A pipetting head moves 96 pistons together. This plate lifts them by their heads, while a push plate screwed on top drives them down.

- Datum: the middle of the piston grid. 12 x 8 pistons at 9 mm pitch, with 5 mm shanks and heads 7 mm across and 2.5 thick.
- Each piston finds its own bore below and needs about 0.4 mm of freedom sideways.
- The push plate lies flat on top. Its M3 screws reach 8 mm below it, at (±57, ±30) and (±18, ±27).
- At the bottom of the stroke the underside lands on two 4 mm steel pins at (-57, -13.5) and (57, 13.5), with up to 1,130 N between them. Just before, it presses two rods at (±57, 0).
- Stay within 124 x 76 mm.
- 60 a year.

With holes every 9 mm, the walls between them settle this plate. I mill it from 6061-T6 plate, 122 x 74 x 8 mm, and anodise it.

Each piston gets a 5.8 mm hole and a 7.8 mm pocket, which gives 0.4 mm all round. The pocket is 2.5 mm deep, as thick as the head, so at nominal size the push plate closes over it without play. The pistons must centre themselves in their bores before that plate is screwed on; a head that comes out slightly thick is then clamped where its bore has put it. I don't go deeper, as 0.1 mm of play on a 5 mm piston would lose 2 microlitres each time the stroke turns. Neighbouring pockets keep 9 - 7.8 = 1.2 mm between them, and 5.5 mm of metal is left under each head to lift it.

The eight M3 threads go right through, so the screws use the full 8 mm. The inner four sit between four pistons, where the wall to a pocket is just under 1 mm. That is the thinnest place, and it rules out larger screws.

The underside is left solid where pins and rods meet it. Half of 1,130 N on a pin's 3 mm flat end is about 80 MPa, which the alloy takes.

The part in CadQuery (millimetres):

```python
"""96 channel piston plate."""

import cadquery as cq


def pair(half, middle=0):
    return middle - half, middle + half


WELL_PITCH = 9
HEAD_X = 62
HEAD_Y = 38
PISTON_D = 5
PISTON_HEAD = (7, 2.5)
PISTON_FLOAT = 0.4  # each piston finds its own bore
PISTON_PLATE_T = 8
SCREWS = [*[(x, y) for x in pair(57) for y in pair(30)], *[(x, y) for x in pair(18) for y in pair(27)]]


def make_96_channel_piston_plate():
    return (
        cq.Workplane("XY")
        .box(2 * (HEAD_X - 1), 2 * (HEAD_Y - 1), PISTON_PLATE_T, centered=(True, True, False))
        .edges("|Z")
        .fillet(3)
        .faces(">Z")
        .workplane()
        .rarray(WELL_PITCH, WELL_PITCH, 12, 8)
        .cboreHole(PISTON_D + 2 * PISTON_FLOAT, PISTON_HEAD[0] + 2 * PISTON_FLOAT, PISTON_HEAD[1])
        .faces(">Z")
        .workplane()
        .pushPoints(SCREWS)
        .hole(3)
    )


result = make_96_channel_piston_plate()
```
